Pairs of power transistors in a fan-cooled supply each need a cooler that also stands them upright on the board. Heights are from the board's top, depths from the face that the transistors press on.
- Two TO-247 packages side by side, 17 apart, 6 W each. M3 screws at height 21.15 reach 4.2 into the cooler, and an insulating pad lies between.
- The transistors' solder pads lie close in front of the face at board level; keep metal back from them.
- One M3 screw from below, through the 2 mm board, reaches 6 up at a depth of 3.25.
- Air flows along the row. Assume 50 W/m²K; the cooler may run 50 K above the air.
- Room: 33.4 high, 17 deep, 35 along the row.
- Seven per unit, 1,400,000 a year.

A constant section along the air makes this an extrusion: 6063-T6, sawn to 33, then drilled and tapped in a jig. At 1.4 million a year, one profile and three holes keep the work short.

A spine 6 thick carries the transistors. Behind it are eight fins, 10.5 deep and 1.2 thick, at a pitch of 3.9. They give about 62 cm², so 12 W at 50 W/m²K is a rise of 39 K. The whole is 31.5 high and 16.5 deep.

The two transistor holes lie midway between the fifth and sixth fins, so the drill breaks out into a gap and the tap runs through. The foot's hole is blind, 7.5 deep for 6 of screw. Over the lowest 2 mm the face is set back by 0.5, away from the solder pads.

CAD program (CadQuery, mm):

```python
"""Heat sink."""

import cadquery as cq

M3 = 3
SINK_L, SPINE, FIN_L, FIN_T, FIN_PITCH, FINS, FIN_Z = 33, 6, 10.5, 1.2, 3.9, 8, 3
SINK_H = FIN_Z + (FINS - 1) * FIN_PITCH + FIN_T
REBATE, REBATE_H = 0.5, 2  # keeps the foot away from the devices' solder pads
DEVICE_PITCH = 17
DEVICE_HOLE_Z = FIN_Z + 4.5 * FIN_PITCH + FIN_T / 2  # between two fins
FOOT_DEPTH = 7.5
FOOT = (-(SPINE + REBATE) / 2, 0)


def rounded(corners):
    """Outline through corners given as (u, v, radius)."""
    points = [corner[:2] for corner in corners]
    outline = cq.Sketch().polygon(points + points[:1])
    for u, v, r in corners:
        if r:
            outline = outline.reset().vertices(cq.selectors.NearestToPointSelector((u, v, 0))).fillet(r)
    return outline.reset()


def sink_section():
    """The extruded profile, as (x, z, corner radius)."""
    points = [(0, SINK_H, 0.4), (0, REBATE_H + REBATE, 0.4), (-REBATE, REBATE_H, 0.4), (-REBATE, 0, 0.4), (-SPINE, 0, 0.4)]
    for k in range(FINS):
        z, tip = FIN_Z + k * FIN_PITCH, -SPINE - FIN_L
        points += [(-SPINE, z, 1), (tip, z, 0.5), (tip, z + FIN_T, 0.5), (-SPINE, z + FIN_T, 1)]
    return points[:-1]


sink = cq.Workplane("XZ").placeSketch(rounded(sink_section())).extrude(SINK_L / 2, both=True)

device_holes = (
    cq.Workplane("YZ")
    .pushPoints([(side * DEVICE_PITCH / 2, DEVICE_HOLE_Z) for side in (-1, 1)])
    .circle(M3 / 2)
    .extrude(-(SPINE + 1))
)
foot_hole = cq.Workplane("XY").center(*FOOT).circle(M3 / 2).extrude(FOOT_DEPTH)

result = sink.cut(device_holes).cut(foot_hole)
```
